- Job: holds one optical read head beside the grating ring of a test turntable's axis, and lets the fitter set the gap between them.
- Datum: the flat seat under the bracket, and the radial line through the head's middle.
- Grating ring: 150 or 200 mm outside, 10 mm tall, with its middle 14 mm above the seat.
- Read head: 16 mm radially, 36 along the ring, 16 tall. Two M3 screws pass down through it, 28 mm apart, and reach 5.5 mm below it. Its middle must stand level with the ring's, and its face 0.8 mm from the ring. A 4 mm lead leaves the middle of one end and runs straight on.
- Seat: two M4 threads, 52 mm apart along the ring, 8.8 mm outside the ring's edge.
- The gap is set with a feeler gauge; the head must stay parallel to the ring.
- Load: only the head's 18 g. Dry room, 18 to 28 °C.
- 144 a year.

The height decides first. The ring's middle is 14 mm up and half the head is 8, so the plate under the head is 6 mm thick. That also gives the M3 screws' 5.5 mm a full thread.

I mill it from 303 stainless, which cuts cleanly and needs only passivating, so no coat builds up on the seats.

The plate is 64 mm long. Its M4 holes lie 26 mm from the middle, so their heads clear the end of the read head by 4.5 mm and can be tightened with the head in place. The read head's lead runs over one of them, 2 mm above the screw's head, and is bent aside while that screw is put in and tightened. The holes are 4.5 mm wide, which lets the bracket slide 0.25 mm either way to set the gap.

Behind the head, on the side away from the ring, a ledge 3 mm wide and 3 high is left standing. The head's back rests against it, so head and bracket move as one square block while the gap is set.

The model, in build123d:

```python
"""Head bracket."""

from math import radians, tan
from typing import NamedTuple
from build123d import *

LEAD_IN = 0.5  # section's chamfer unless told otherwise; no edge of this bracket has it
ROOT = 0.4  # likewise, section's radius in inner corners
BRACKET_W, BRACKET_L, BRACKET_T, BRACKET_LEDGE, BRACKET_SCREWS, HEAD_SCREWS = 16, 64, 6, 3, 52, 28
METRIC = {3: (0.5, 3.4, 6.5, 5.5, 2.5), 4: (0.7, 4.5, 8, 7, 3), 5: (0.8, 5.5, 10, 8.5, 4), 6: (1, 6.6, 11, 10, 5),
          8: (1.25, 9, 15, 13, 6), 10: (1.5, 11, 18, 16, 8), 12: (1.75, 13.5, 20, 18, 10), 16: (2, 17.5, 26, 24, 14)}
COUNTERSINK = 2.24  # ISO 10642: head diameter over thread
POINT = 140  # degrees at a drill's tip


class Holes(NamedTuple):
    """A pattern of like holes. Each place lies in a mouth, with z pointing out of the metal."""

    name: str
    kind: str  # "tap", "clear" (for a screw of that size), "ream" or "drill"
    size: float
    places: list
    depth: float
    through: bool = True
    counterbore: float = 0  # its depth
    countersunk: bool = False

    @property
    def drill(self):
        if self.kind == "tap":
            return round(self.size - METRIC[self.size][0] + 0.001, 1)
        return METRIC[self.size][1] if self.kind == "clear" else self.size

    @property
    def drilled(self):
        """Depth of the drill's full diameter."""
        if self.through:
            return self.depth
        return self.depth + {"tap": 3 * METRIC.get(self.size, (0,))[0], "ream": 1.5}.get(self.kind, 0)

    @property
    def heads(self):
        return [place * Pos(0, 0, -self.counterbore) for place in self.places]


def on(frames, places):
    return [f * place for f in frames for place in places]


def section(corners, chamfers=LEAD_IN, roots=ROOT):
    """Half a section (radius, z) for a revolve. Outer corners are chamfered and inner ones rounded; a third number gives a radius instead, or 0 for sharp."""
    points = [Vector(c[0], c[1]) for c in corners]
    way = sum(a.cross(b).Z for a, b in zip(points, points[1:] + points[:1]))
    with BuildSketch(Plane.XZ, mode=Mode.PRIVATE) as sketch:
        Polygon(*(points if way > 0 else points[::-1]), align=None)
        for k, corner in enumerate(corners):
            before, here, after = points[k - 1], points[k], points[(k + 1) % len(points)]
            vertex = sketch.vertices().sort_by_distance(here)[0]
            outer = (here - before).cross(after - here).Z * way > 0
            size = corner[2] if len(corner) > 2 else chamfers if outer else roots
            if corner[0] and size:
                (chamfer if outer and len(corner) == 2 else fillet)(vertex, size)
    return sketch.sketch


def hole_section(holes):
    """Half the section of one hole, with its mouth at z = 0."""
    r, full = holes.drill / 2, (holes.size if holes.kind == "tap" else holes.drill) / 2
    over = 1 if holes.through else 0
    if holes.countersunk:
        sink = COUNTERSINK * holes.size / 2 + 0.1
        mouth = [(sink, 1), (sink, 0), (full, full - sink)]
    elif holes.counterbore:
        mouth = [(METRIC[holes.size][2] / 2, z) for z in (1, -holes.counterbore)] + [(full, -holes.counterbore)]
    elif holes.kind == "ream":
        mouth = [(full + 0.3, 1), (full + 0.3, 0), (full, -0.3)]
    else:
        mouth = [(full, 1)]
    end = [(full, -holes.depth - over)]
    if not holes.through:
        end += [(r, -holes.depth), (r, -holes.drilled)] if holes.kind == "tap" else [(r, -holes.drilled)] * (holes.kind == "ream")
    tip = end[-1][1] - (0 if holes.through else r / tan(radians(POINT / 2)))
    return section([(0, 1), *mouth, *end, (0, tip)], 0, 0)


def drill(patterns):
    """Cuts the patterns from the part being built."""
    for holes in patterns:
        with BuildPart(mode=Mode.PRIVATE) as hole:
            revolve(hole_section(holes), Axis.Z)
        with Locations(*holes.places):
            add(hole.part, mode=Mode.SUBTRACT)


BRACKET_PLACES = [Pos(0, y * BRACKET_SCREWS / 2) for y in (-1, 1)]
HEAD_PLACES = [Pos(0, y * HEAD_SCREWS / 2) for y in (-1, 1)]


def bracket_holes():
    top = [Pos(0, 0, BRACKET_T)]
    return [Holes("foot screws", "clear", 4, on(top, BRACKET_PLACES), BRACKET_T), Holes("head screws", "tap", 3, on(top, HEAD_PLACES), BRACKET_T)]


with BuildPart() as bracket:
    with BuildSketch():
        with Locations((BRACKET_LEDGE / 2, 0)):
            RectangleRounded(BRACKET_W + BRACKET_LEDGE, BRACKET_L, 2)
    extrude(amount=BRACKET_T + BRACKET_LEDGE)
    with Locations((BRACKET_W / 2, 0, BRACKET_T)):  # leaves a ledge behind the head
        Box(2 * BRACKET_W, 2 * BRACKET_L, BRACKET_T, align=(Align.MAX, Align.CENTER, Align.MIN), mode=Mode.SUBTRACT)
    drill(bracket_holes())

result = bracket.part
```
